- Carries one end of a granite crossbeam above a granite base, in a precision stage.
- Datum: middle of the foot; x to the rear, y towards the stage's middle, z up.
- Foot: four M12 bolts from below at x = ±25, y = ±40, entering 29; two 8 mm dowels at y = ±20, standing 13.7 up.
- Head: beam underside at z = 262, within 5 µm of the opposite column. Two M12 bolts from above at x = 8, y = -24 and 46, entering 22; an 8 mm dowel between them at y = 11.
- All bolts are tightened to 35 N m.
- Front in line with the beam's face, x = -49. Room: back to x = 57, y from -75 to 120.
- Outer side: four M6 on a 50 square around z = 195, for a cable chain.
- Front: two M4 at y = 12, z = 18 and 232.
- Worst load: 540 N rearward, 206 above the head.
- 40 a year.

Granite matches the stones above and below, so the bridge grows evenly with temperature. The block is diamond-milled, then both ends are ground and lapped together with the opposite column's, to bring the two to one height.

The section is 98 x 130. At the foot the push makes 540 N x 0.468 m = 253 N m. Four bolts at 14.6 kN press the joint with 58 kN, and across the 94 mm between the chamfers it opens only at 58.3 x 94 / 6 = 910 N m.

The head has two bolts, 8 behind the middle. It opens at 29.2 kN x (94 / 6 - 8) = 220 N m, against 111 N m.

Stone does not hold a thread well, so every screw gets a flat-floored seat for a bonded insert: 20 mm wide and 50.3 deep for M12. The one nearest a side leaves 9 mm of stone there. Two small seats in the front take M4 inserts.

The model, in build123d:

```python
"""Near column. Origin: the middle of the foot."""

from collections import namedtuple
from build123d import *

EDGE = 2  # chamfer on the stones' outer edges
LEAD_IN = 0.5  # chamfer on seats and turned ends
COLUMN_D, COLUMN_W, COLUMN_H = 98, 130, 262
COLUMN_SIDE_PITCH, COLUMN_SIDE_Z = 50, 195
COLUMN_FRONT_Y, COLUMN_FRONT_Z = 12, (18, 232)
FOOT_BOLT_GRID = (50, 80)
FOOT_DOWEL_SPAN = 40
BEAM_L = 920
BEAM_BOLT_X, BEAM_BOLT_Y, BEAM_BOLT_PITCH = 57, 384, 70  # x from the front face
Insert = namedtuple("Insert", "thread pitch tap_drill d length thread_depth groove_w groove_depth lead_in", defaults=[LEAD_IN])
INSERTS = {
    "Insert M4": Insert(4, 0.7, 3.3, 9.8, 16, 11, 2, 0.6),
    "Insert M5": Insert(5, 0.8, 4.2, 11.8, 20, 14, 2, 0.8),
    "Insert M6": Insert(6, 1, 5, 12.8, 27, 17, 2, 0.8),
    "Slim insert M6": Insert(6, 1, 5, 10.8, 30, 17, 2, 0.5),  # leaves 4 of stone between seats 15 apart
    "Insert M12": Insert(12, 1.75, 10.2, 19.8, 50, 33, 3, 0.8),
    "Insert M16": Insert(16, 2, 14, 29.8, 60, 44, 3, 1.5, lead_in=1.5),
}
BOND_GAP = 0.1  # epoxy, a side
SUNK = 0.3  # inserts lie below the stone's face, so that its neighbours bear on stone
PLUG_D, PLUG_H, PLUG_PLAY = 24.8, 6, 0.1
BUSH_D = 14.8
BUSH_L = 20
PAD_D = 49.8
PAD_RECESS = 8
COLUMN_Y = (BEAM_L - COLUMN_W) / 2
UP = (0, 0, 1)
DOWN = (0, 0, -1)
FRONT = (-1, 0, 0)
NEAR = (0, -1, 0)


def grid(pitch_u, pitch_v, count_u=2, count_v=2, at=(0, 0)):
    """A centred rectangular pattern of points."""
    return [(at[0] + (i - (count_u - 1) / 2) * pitch_u, at[1] + (j - (count_v - 1) / 2) * pitch_v)
            for j in range(count_v) for i in range(count_u)]


SEAT_SIZES = {name: (size.d + 2 * BOND_GAP, size.length + SUNK) for name, size in INSERTS.items()} | {
    "Slip bush": (BUSH_D + 2 * BOND_GAP, BUSH_L + SUNK),
    "Guide bush": (BUSH_D + 2 * BOND_GAP, BUSH_L + SUNK),
    "Bolt plug": (PLUG_D + 2 * PLUG_PLAY, PLUG_H + SUNK),
    "Support pad": (PAD_D + 2 * BOND_GAP, PAD_RECESS),
}
Seats = namedtuple("Seats", "piece facing points")
COLUMN_HEAD = (BEAM_BOLT_X - COLUMN_D / 2, COLUMN_Y - BEAM_BOLT_Y)


def level(z, points):
    return [(x, y, z) for x, y in points]


def upright(y, points):
    return [(x, y, z) for x, z in points]


NEAR_COLUMN_SEATS = [
    Seats("Insert M12", DOWN, level(0, grid(*FOOT_BOLT_GRID))),
    Seats("Guide bush", DOWN, level(0, grid(0, FOOT_DOWEL_SPAN, 1))),
    Seats("Insert M12", UP, level(COLUMN_H, grid(0, BEAM_BOLT_PITCH, 1, at=COLUMN_HEAD))),
    Seats("Slip bush", UP, level(COLUMN_H, [COLUMN_HEAD])),
    Seats("Insert M6", NEAR, upright(-COLUMN_W / 2, grid(COLUMN_SIDE_PITCH, COLUMN_SIDE_PITCH, at=(0, COLUMN_SIDE_Z)))),
    Seats("Insert M4", FRONT, [(-COLUMN_D / 2, COLUMN_FRONT_Y, z) for z in COLUMN_FRONT_Z]),
]


def bore_seats(patterns):
    """Blind, flat-bottomed seats with a lead-in in the stone being built."""
    for piece, facing, points in patterns:
        with Locations(*[Plane(p, z_dir=facing) for p in points]):
            add(seat_shape(*SEAT_SIZES[piece]), mode=Mode.SUBTRACT)


def seat_shape(d, depth, lead_in=LEAD_IN):
    with BuildPart() as seat:
        with BuildSketch(Plane.XZ):
            Polygon((0, 0), (0, -depth), (d / 2, -depth), (d / 2, -lead_in), (d / 2 + lead_in, 0), align=None)
        revolve(axis=Axis.Z)
    return seat.part


with BuildPart() as column:
    with BuildSketch(Plane.YZ) as face:
        Rectangle(COLUMN_W, COLUMN_H, align=(Align.CENTER, Align.MIN))
        chamfer(face.vertices(), EDGE)
    extrude(amount=COLUMN_D / 2, both=True)
    chamfer(column.edges().filter_by(Plane.YZ), EDGE)
    bore_seats(NEAR_COLUMN_SEATS)

result = column.part
```
